The planting gear of a rice transplanter hangs on a parallelogram. The lower arm of it is a ladder of two equal side pieces on two cross tubes, and this is the side piece.

- The cross tubes are 40 mm in diameter and 575 mm apart. Pins turn in them, so the arm carries no lifting moment.
- The arm pushes along its length with up to 4 kN, shared by both pieces.
- In turns, mud pushes the planting gear sideways with 0.5 kN at the far tube.
- A tilt sensor sits on the flat side, 110 mm from the front tube, on two M5 screws spaced 42 mm along the arm.
- Mud, water and pressure washing.
- 600 a year.

Pushing is easily carried. A flat bar 60 x 8 mm, pinned over 575 mm, buckles at pi² x 210,000 x 2,560 / 575² = 16 kN, against 2 kN for each piece.

The side load governs, because the ladder has no diagonal and both sides bend into an S. Each takes 250 N over half the 535 mm between the tubes: 67 N m on a section modulus of 640 mm³, or 104 MPa. That is why I choose 8 mm and S355.

The piece is laser-cut with round ends of 30 mm radius. The 40.4 mm holes let the tubes pass through, so that they can be welded all round while a jig holds the 575 mm. Two M5 threads for the sensor are tapped at 89 and 131 mm. Both sides get them, so there is only one part to stock. Powder coat covers the finished ladder.

The model, in FreeCAD:

```python
"""Lower link."""

import FreeCAD as App
import Part
from FreeCAD import Vector

LINK_L = 575
LINK_TUBE_D = 40
LINK_T = 8
LINK_EYE_R = 30
LIFT_SENSOR = App.Placement(Vector(110, 0, 0), App.Rotation(Vector(0, 0, 1), 90))
SENSOR_SCREWS = [Vector(0, 21, 0), Vector(0, -21, 0)]


def holes(d, spots, z0, z1):
    return [Part.makeCylinder(d / 2, z1 - z0, Vector(at.x, at.y, z0)) for at in spots]


outline = Part.Wire([
    Part.Arc(Vector(0, LINK_EYE_R, 0), Vector(-LINK_EYE_R, 0, 0), Vector(0, -LINK_EYE_R, 0)).toShape(),
    Part.LineSegment(Vector(0, -LINK_EYE_R, 0), Vector(LINK_L, -LINK_EYE_R, 0)).toShape(),
    Part.Arc(Vector(LINK_L, -LINK_EYE_R, 0), Vector(LINK_L + LINK_EYE_R, 0, 0), Vector(LINK_L, LINK_EYE_R, 0)).toShape(),
    Part.LineSegment(Vector(LINK_L, LINK_EYE_R, 0), Vector(0, LINK_EYE_R, 0)).toShape(),
])
link = Part.Face(outline).extrude(Vector(0, 0, LINK_T))

cuts = holes(LINK_TUBE_D + 0.4, [Vector(0, 0, 0), Vector(LINK_L, 0, 0)], 0, LINK_T)
cuts += holes(5, [LIFT_SENSOR.multVec(at) for at in SENSOR_SCREWS], 0, LINK_T)

result = link.cut(cuts)
Part.show(result)
```
